- Front wall of an air duct inside a bench instrument. It also supports a plastic deck and takes the pull of the lid's latch.
- Datum: frame floor, mid-plane, front end of the heat sink.
- Frame and fan plate are 217 wide; the housing's side panels begin at ±109.
- Floor: M4 screws from below at ±90, 12.5 forward.
- Heat sink: M4 tapped ends at ±60, 145 up. Fan plate: M4 screws at ±90, 99.5 up.
- Deck rests 164.5 up; M4 screws from above at ±100, 10.5 forward. Its latch pocket, 28.6 wide, hangs down to 147 up, from 0.2 to 17.8 forward.
- Latch pin, 3 x 40, crosses that pocket 12.5 forward, its top 163 up. It pulls upward with 152 N.
- Air for a 120 mm fan and the supply's wiring pass low down. Two sensor and power looms pass at ±98, 151.5 up.
- Must be earthed through its screws.
- 3,000 needed yearly.

One bent sheet can be wall, foot and ledge. I laser-cut it from 1.5 mm galvanised steel and bend both flanges forward, so that the sink and fan plate meet a flat rear face. Bare zinc gives the earth path.

The top flange's underside lies exactly on the latch pin. A slot 30.6 mm wide clears the deck's pocket, so the 40 mm pin bears on nearly 5 mm of steel at each end. If only 20 mm of flange beside the slot works on each side, 76 N x 11 mm / 7.5 mm³ = 111 MPa. This soft grade may begin to yield near 140 MPa, so the margin is modest.

Low in the wall a 190 x 70 mm window with 10 mm corners passes air and wiring. The looms go through 14 mm holes with grommets. Foot and ledge have 5.4 mm holes for clinch nuts, since nobody can hold a loose nut there.

The model, in CadQuery:

```python
"""Bulkhead. Front wall of the duct; its ledge carries the deck and holds the latch pin down.

Y runs back and Z up. The frame floor is at Z = 18.5, the front end of the heat sink at Y = 26.5.
"""

import cadquery as cq

SIDES = (-1, 1)


def pairs(x, *others):
    """Places left and right of the middle."""
    return [(s * x, other) for other in others for s in SIDES]


M4_CLEAR = 4.5
CLINCH_HOLE = 5.4
GROMMET_HOLE = 14
COVER_X = 109
STAND = 17  # underside of the frame floor
BLOCK_TOP = 190
BLOCK_H = 13
BLOCK_Z = BLOCK_TOP - BLOCK_H
GASKET_T = 3
SQUEEZED = 2 / 3
RETAINER_T = 2.5
MOAT_Z = BLOCK_Z - SQUEEZED * GASKET_T
RETAINER_Z = MOAT_Z - RETAINER_T
LEAD_Z = RETAINER_Z - SQUEEZED * GASKET_T  # the leads leave between two gaskets
SHOULDER_Z = LEAD_Z - SQUEEZED * GASKET_T
SLOT, SLOT_Y = (25, 14), 17.5
POCKET_Z, POCKET_T = 167.5, 1.8  # the latch slot is a closed pocket
DECK_SCREWS = pairs(100, 16, 151)
STEEL, STEEL_X = 1.5, COVER_X - 0.5
BULKHEAD_Y, LEDGE_Z, FLOOR_Y = 25, 183, 6
DUCT_FRONT = BULKHEAD_Y + STEEL
DUCT_Z = 128
SINK_BASE = 10
SINK_SCREWS, DUCT_SCREWS = pairs(60, SHOULDER_Z - SINK_BASE / 2), pairs(90, DUCT_Z - 10)
FLOOR_SCREWS = pairs(90, 14)
GROMMETS = pairs(98, 170)


def wall_holes(y, d, places):
    return (
        cq.Workplane("XZ", origin=(0, y, 0))
        .pushPoints(places)
        .circle(d / 2)
        .extrude(1.5 * STEEL, both=True)
    )


foot, wall, ledge = STAND + 1.5 * STEEL, BULKHEAD_Y + STEEL / 2, LEDGE_Z - STEEL / 2

# Sheet bent to an inside radius of one thickness
bulkhead = (
    cq.Workplane("YZ")
    .moveTo(FLOOR_Y, foot - STEEL / 2)
    .lineTo(DUCT_FRONT - 2 * STEEL, foot - STEEL / 2)
    .tangentArcPoint((2 * STEEL, 2 * STEEL))
    .lineTo(DUCT_FRONT, LEDGE_Z - 2 * STEEL)
    .tangentArcPoint((-2 * STEEL, 2 * STEEL))
    .lineTo(FLOOR_Y - 1, LEDGE_Z)
    .lineTo(FLOOR_Y - 1, LEDGE_Z - STEEL)
    .lineTo(BULKHEAD_Y - STEEL, LEDGE_Z - STEEL)
    .tangentArcPoint((STEEL, -STEEL))
    .lineTo(BULKHEAD_Y, foot + 1.5 * STEEL)
    .tangentArcPoint((-STEEL, -STEEL))
    .lineTo(FLOOR_Y, foot + STEEL / 2)
    .close()
    .extrude(STEEL_X, both=True)
)

for z, places in ((foot, FLOOR_SCREWS), (ledge, DECK_SCREWS[:2])):
    bulkhead = bulkhead.cut(
        cq.Workplane("XY", origin=(0, 0, z))
        .pushPoints(places)
        .circle(CLINCH_HOLE / 2)
        .extrude(STEEL, both=True)
    )

bulkhead = bulkhead.cut(
    cq.Workplane("XY", origin=(0, SLOT_Y, LEDGE_Z))
    .rect(SLOT[0] + 2 * POCKET_T + 2, 30)
    .extrude(POCKET_Z - POCKET_T - 1 - LEDGE_Z)
)

for d, places in ((M4_CLEAR, SINK_SCREWS + DUCT_SCREWS), (GROMMET_HOLE, GROMMETS)):
    bulkhead = bulkhead.cut(wall_holes(wall, d, places))

# intake air and wiring
bulkhead = bulkhead.cut(
    cq.Workplane("XZ", origin=(0, DUCT_FRONT, (STAND + DUCT_Z) / 2))
    .rect(190, 70)
    .extrude(STEEL)
    .edges("|Y")
    .fillet(10)
)

result = bulkhead
```
